Body of a servo motor, 245 mm between end faces. Distances run back from the front face, radii from the shaft's axis.
- Stator: steel stack 105.2 mm across (±0.05), 105 mm long, front end at 81 mm, entering from the rear. It passes on 35 N m and about 210 W of heat.
- Stator dowel, 4 × 10 mm, pressed in from the top at 157 mm before the stack enters. It stands 2.1 mm into a groove along the stack, 4.3 mm wide, and guides it.
- End castings: 106 mm registers, 8 mm long, in line within 0.05 mm. A plastic rim, 105.6 × 1.6 mm, lies behind the front one.
- Four M6 tie bolts run the full length at radius 62.5, at 56° from horizontal and every 90°.
- Mounting screws with 10 mm heads sit in front of each corner, on a 130 mm circle at 45°. Their key comes from behind.
- Two cable outlets on top, at 24 and 220 mm: 25 mm square feet, four M2.5 screws on a 28 mm circle, a 17 mm lead bush.
- Still air up to 40 °C, splashes.
- 3,000 a year.

Everything outside runs straight from end to end, so I extrude it in 6063-T6, saw it and bore it. Fins 3.2 mm thick at a 9 mm pitch cool the sides. The bolt passages, 6.6 mm wide, come with the profile; drilling them 245 mm deep would be slow. The profile is symmetric, so it has eight and four stay empty.

Each corner is hollowed to 40.5 mm from the axis, with a 5.5 mm radius that leaves 0.5 mm round a screw head.

The stator's seat is 105 mm, so the stack is shrunk in with 0.2 mm. At 200 °C the bore grows 0.43 mm and lets it pass. It stops at a 103 mm shoulder. The rear is opened to 106 mm, so the stack slides freely until it reaches its seat.

The wall round the registers is about 4 mm at its thinnest, between fins. The top is a flat 60.5 mm from the axis. That leaves 7.5 mm over a register, enough for blind screw holes 4.5 mm deep.

The part in CadQuery (millimetres):

```python
"""Housing. z = 0 is the front face, the body runs back toward -z, and +y is up.

STACK_AT, POWER_AT, SIGNAL_AT and DOWEL_PLACE count from the motor's mounting face, which lies FLANGE_LENGTH in front of z = 0."""

import math
import cadquery as cq

LEAD_IN = 0.5
CLEARANCE = {2.5: 2.7, 3: 3.4, 4: 4.5, 6: 6.6}
TIE_RADIUS, TIE_ANGLE, TIE_THREAD = 62.5, 56, 6
REGISTER_D = 106
REGISTER_LENGTH = 8
FLANGE_LENGTH = 21
HOUSING_LENGTH, HOUSING_BORE = 245, 103
FIN_TIP, FIN_PITCH, FIN_THICKNESS, FIN_R = 63, 9, 3.2, 1
GROOVE_DEPTHS, GROOVE_R = (6, 7, 9, 6), 2
SLIT_AT, SLIT_WIDTH, SLIT_DEPTH = 38, 1.6, 3
LIP_TIP, LIP_TOP, LIP_WIDTH = 62, 42.5, 5
HOLLOW_WALL, HOLLOW_R = 40.5, 5.5      # passes the head of an M6 screw and its key
TOP, LAND_HALF, GUTTER_DEPTH, RIM_INSIDE, RIM_OUTSIDE = 60.5, 21, 2.5, 37.5, 42
POWER_AT, SIGNAL_AT = -45, -241
LEAD_HOLE_D = 17
BUSH_COLLAR_D = 18.5
BUSH_COLLAR = 1
DOWEL_D = 4
DOWEL_PLACE = -178
STATOR_D = 105
STACK_LENGTH = 105
STACK_AT = -102
STACK_END = STACK_AT - STACK_LENGTH
GUARD_WALL = 1.6
GUARD_PLAY = 0.2
FOOT_CIRCLE = 28
FOOT_SCREW = 2.5
FOOT_THREAD_DEPTH = 4.5


def polar(radius, angle):
    return radius * math.cos(math.radians(angle)), radius * math.sin(math.radians(angle))


def ring_of(radius, count, first):
    return [polar(radius, first + 360 * k / count) for k in range(count)]


TIES = ring_of(TIE_RADIUS, 4, TIE_ANGLE)
PORTS = TIES + [(-x, y) for x, y in TIES]      # the extrusion is symmetric: four of its eight ports stay empty
FOOT_HOLES = ring_of(FOOT_CIRCLE / 2, 4, 0)


def outline(corners):
    """A closed polygon through (x, y, corner radius)."""
    points = [cq.Vector(x, y) for x, y, _ in corners]
    arcs = []
    for k, (_, _, radius) in enumerate(corners):
        corner = points[k]
        back = (points[k - 1] - corner).normalized()
        ahead = (points[(k + 1) % len(points)] - corner).normalized()
        reach = radius / math.tan(back.getAngle(ahead) / 2)
        arcs.append((corner + back * reach, corner + ahead * reach))

    first = arcs[0][1]
    sketch = cq.Workplane("XY").moveTo(first.x, first.y)
    for start, end in arcs[1:] + arcs[:1]:
        sketch = sketch.lineTo(start.x, start.y).tangentArcPoint((end.x, end.y), relative=False)
    return sketch.close()


def all_round(quarter):
    """The whole of an outline that is symmetric about both axes."""
    half = quarter + [(-x, y, r) for x, y, r in reversed(quarter)]
    return half + [(-x, -y, r) for x, y, r in half]


def housing_corners():
    """The outside of the extrusion: fins on both sides, a hollow at each corner, a land between two gutters on top and below."""
    quarter = []
    for k, depth in enumerate(GROOVE_DEPTHS):
        low, high = k * FIN_PITCH + FIN_THICKNESS / 2, (k + 1) * FIN_PITCH - FIN_THICKNESS / 2
        quarter += [(FIN_TIP, low, FIN_R), (FIN_TIP - depth, low, GROOVE_R), (FIN_TIP - depth, high, GROOVE_R), (FIN_TIP, high, FIN_R)]
    slit_top, small, gutter = SLIT_AT + SLIT_WIDTH, FIN_R / 2, TOP - GUTTER_DEPTH
    quarter += [(FIN_TIP, SLIT_AT, FIN_R), (FIN_TIP - SLIT_DEPTH, SLIT_AT, small), (FIN_TIP - SLIT_DEPTH, slit_top, small),
                (LIP_TIP, slit_top, small), (LIP_TIP, LIP_TOP, GROOVE_R), (LIP_TIP - LIP_WIDTH, LIP_TOP, GROOVE_R),
                (LIP_TIP - LIP_WIDTH - 3, HOLLOW_WALL, GROOVE_R), (HOLLOW_WALL, HOLLOW_WALL, HOLLOW_R),
                (HOLLOW_WALL, gutter - 2, GROOVE_R), (RIM_OUTSIDE, gutter, FIN_R), (RIM_OUTSIDE, TOP, FIN_R), (RIM_INSIDE, TOP, FIN_R),
                (RIM_INSIDE - 1, gutter, FIN_R), (LAND_HALF + 1, gutter, FIN_R), (LAND_HALF, TOP, GROOVE_R)]
    return all_round(quarter)


STATOR_SHOULDER = STACK_AT + FLANGE_LENGTH
STATOR_SEAT_END = STACK_END + FLANGE_LENGTH
REGISTER_DEPTH = REGISTER_LENGTH + GUARD_PLAY + GUARD_WALL
FRONT_BORE = [(REGISTER_D / 2 + LEAD_IN, 0), (REGISTER_D / 2, -1.5), (REGISTER_D / 2, -REGISTER_DEPTH), (HOUSING_BORE / 2, -REGISTER_DEPTH)]
REAR_BORE = [(REGISTER_D / 2 + LEAD_IN, -HOUSING_LENGTH), (REGISTER_D / 2, 1.5 - HOUSING_LENGTH), (REGISTER_D / 2, STATOR_SEAT_END - 3),
             (STATOR_D / 2, STATOR_SEAT_END - 1), (STATOR_D / 2, STATOR_SHOULDER), (HOUSING_BORE / 2, STATOR_SHOULDER)]
RECEPTACLES, DOWEL_AT = [at + FLANGE_LENGTH for at in (POWER_AT, SIGNAL_AT)], DOWEL_PLACE + FLANGE_LENGTH

bore = (
    cq.Workplane("XZ")
    .polyline([(0, 0), *FRONT_BORE, *reversed(REAR_BORE), (0, -HOUSING_LENGTH)])
    .close()
    .revolve(360, (0, 0), (0, 1))
)
ports = cq.Workplane("XY").pushPoints(PORTS).circle(CLEARANCE[TIE_THREAD] / 2).extrude(-HOUSING_LENGTH)
top = cq.Workplane("ZX", origin=(0, TOP, 0))      # local x runs along the housing's z

housing = (
    outline(housing_corners())
    .extrude(-HOUSING_LENGTH)
    .cut(bore)
    .cut(ports)
    .copyWorkplane(top)
    .pushPoints([(at, 0) for at in RECEPTACLES])
    .cboreHole(LEAD_HOLE_D, BUSH_COLLAR_D, BUSH_COLLAR, TOP / 2)
    .copyWorkplane(top)
    .pushPoints([(at + x, y) for at in RECEPTACLES for x, y in FOOT_HOLES])
    .hole(FOOT_SCREW, FOOT_THREAD_DEPTH)
    .copyWorkplane(top)
    .pushPoints([(DOWEL_AT, 0)])
    .cskHole(DOWEL_D, DOWEL_D + 2 * LEAD_IN, 90, TOP / 2)
)

result = housing
```
